At a robot's elbow the upper arm swings in the lower arm's fork on two stub journals, one from each side. One part should serve both; 1,200 a year. All positions are from the arm's middle plane, outward.

- 76 to 98.75: taper bearing, 55 mm bore, pressed on beforehand; it enters with the journal through the ear.
- 100 to 110: seal for a 95 mm shaft.
- 118 to 180: the fork's ear, bored 95 mm. A KM18 nut (M90 × 2, 16 wide) bears on its outer face.
- 200 to 232: the bore of an aluminium cap over that nut, 69.9 mm, pressed on.
- 236 to 246, right side: seal for a 70 mm shaft.
- 247 to 325: 55 mm bores of a link's bearings on the right, or of a spacer and the balancer's bearing on the left, held by a KM10 nut (M50 × 1.5, 11 wide).

An M20 rod clamps both journals against a spacer that ends at 78.

Loads: 42 kN on the inner bearing; on the left, 17.5 kN at 312.5.

Everything goes on or in from the ends, so the journal is a stepped shaft that is thickest in the ear. It is turned from 42CrMo4, 260 mm long, with its seats and seal tracks ground in line.

The 95 mm press seat has the inner seal's track beside it. Inboard of that track the shaft drops to 55 mm, and that step is the bearing's shoulder. Outboard come the M90 thread, a 70 mm track that also seats the cap, the second 55 mm seat and the M50 thread. Each thread starts from a 4 mm relief groove; the larger one begins inside the ear, so the nut can pull up to the face.

With the press seat's 95.05 mm, the inner seal's track would be forced through the whole ear on its way in, and scored. So the length from the bearing's shoulder to 114 has 94.95 mm, which slides through. From there a 2 mm taper leads up to the press seat, which has its full size before the ear begins. The cap goes on warm: 100 K opens its bore by 0.16 mm, so it slides over the 70 mm track.

The balancer's load bends the outer seat most where it meets the 70 mm step: 17.5 kN × 65.5 mm / 15,900 mm³ = 72 MPa. That includes the 22 mm bore for the tie rod. The load turns with the arm's position, and this level leaves room for fatigue at the step only if its corner has a radius. So both bearing shoulders have a 0.6 mm radius, which clears the spacer's 0.8 mm chamfer and the larger ones of the bearings. The notch then raises the stress about 3.3 times, to 240 MPa. The step from the M90 thread down to the 70 mm track, at 198, has the same radius: there the load makes 17.5 kN × 114.5 mm / 33,300 mm³ = 60 MPa, which the notch raises about 3.7 times, to 220 MPa. Quenched and tempered 42CrMo4 of this size bears some 300 MPa in reversed bending, and this load never reverses.

The model, in CadQuery:

```python
"""Elbow journal. z runs outward from its inner end, which lies 78 from the arm's middle plane."""

import cadquery as cq

LEAD_IN = 0.8
ELBOW_BEARING_BORE, ELBOW_BEARING_WIDTH = 55, 22.75  # 30211
ELBOW_SEAT_Y = 76
EAR_Y = 180
JOURNAL_D = 95
RING_NUT_M, RING_NUT_W = 90, 16  # KM18
LINK_SEAT_Y = 247
LINK_END_Y = 325

TIGHT, RING_FIT = 0.05, 0.02  # on a shaft's diameter; the inner rings sit on m5
ELBOW_SEAT = ELBOW_BEARING_BORE + RING_FIT
JOURNAL_Y = ELBOW_SEAT_Y + 2  # the journal's inner end
ELBOW_SHOULDER_Y = ELBOW_SEAT_Y + ELBOW_BEARING_WIDTH
JOURNAL_END_Y = LINK_END_Y + 13
SEAL_TRACK_Y = 114  # end of the inner seal's track, which slides through the ear; a 2 mm taper leads from it to the press seat

# the half section as (diameter, y), up the outside from the bore
SECTION = [
    (22, JOURNAL_Y),
    (ELBOW_SEAT, JOURNAL_Y),
    (ELBOW_SEAT, ELBOW_SHOULDER_Y),
    (JOURNAL_D - TIGHT, ELBOW_SHOULDER_Y),
    (JOURNAL_D - TIGHT, SEAL_TRACK_Y),
    (JOURNAL_D + TIGHT, SEAL_TRACK_Y + 2),
    (JOURNAL_D + TIGHT, EAR_Y - 6),
    (RING_NUT_M - 3, EAR_Y - 6),  # M90 x 2
    (RING_NUT_M - 3, EAR_Y - 2),
    (RING_NUT_M, EAR_Y - 2),
    (RING_NUT_M, EAR_Y + RING_NUT_W + 2),
    (70, EAR_Y + RING_NUT_W + 2),
    (70, LINK_SEAT_Y),
    (ELBOW_SEAT, LINK_SEAT_Y),
    (ELBOW_SEAT, LINK_END_Y - 4),
    (47.7, LINK_END_Y - 4),  # M50 x 1.5
    (47.7, LINK_END_Y),
    (50, LINK_END_Y),
    (50, JOURNAL_END_Y),
    (22, JOURNAL_END_Y),
]
# the outer corners that are chamfered
CORNERS = [
    (ELBOW_SEAT, JOURNAL_Y),
    (JOURNAL_D - TIGHT, ELBOW_SHOULDER_Y),
    (JOURNAL_D + TIGHT, EAR_Y - 6),
    (RING_NUT_M, EAR_Y + RING_NUT_W + 2),
    (70, LINK_SEAT_Y),
    (ELBOW_SEAT, LINK_END_Y - 4),
    (50, JOURNAL_END_Y),
]
ROOT_R = 0.6  # against fatigue; the chamfers of the bearings and the spacer clear it
ROOTS = [(ELBOW_SEAT, ELBOW_SHOULDER_Y), (70, EAR_Y + RING_NUT_W + 2), (ELBOW_SEAT, LINK_SEAT_Y)]  # the smaller diameter at each step, and its place


def on_circles(edge, circles):
    """Whether an edge is one of the circles (diameter, y) round the axis."""
    return edge.geomType() == "CIRCLE" and any(
        abs(edge.radius() - d / 2) < 1e-3 and abs(edge.Center().z - (y - JOURNAL_Y)) < 1e-3
        for d, y in circles
    )


result = (
    cq.Workplane("XZ")
    .polyline([(d / 2, y - JOURNAL_Y) for d, y in SECTION])
    .close()
    .revolve(360, (0, 0), (0, 1))
    .edges()
    .filter(lambda e: on_circles(e, CORNERS))
    .chamfer(LEAD_IN)
    .edges()
    .filter(lambda e: on_circles(e, ROOTS))
    .fillet(ROOT_R)
)
```
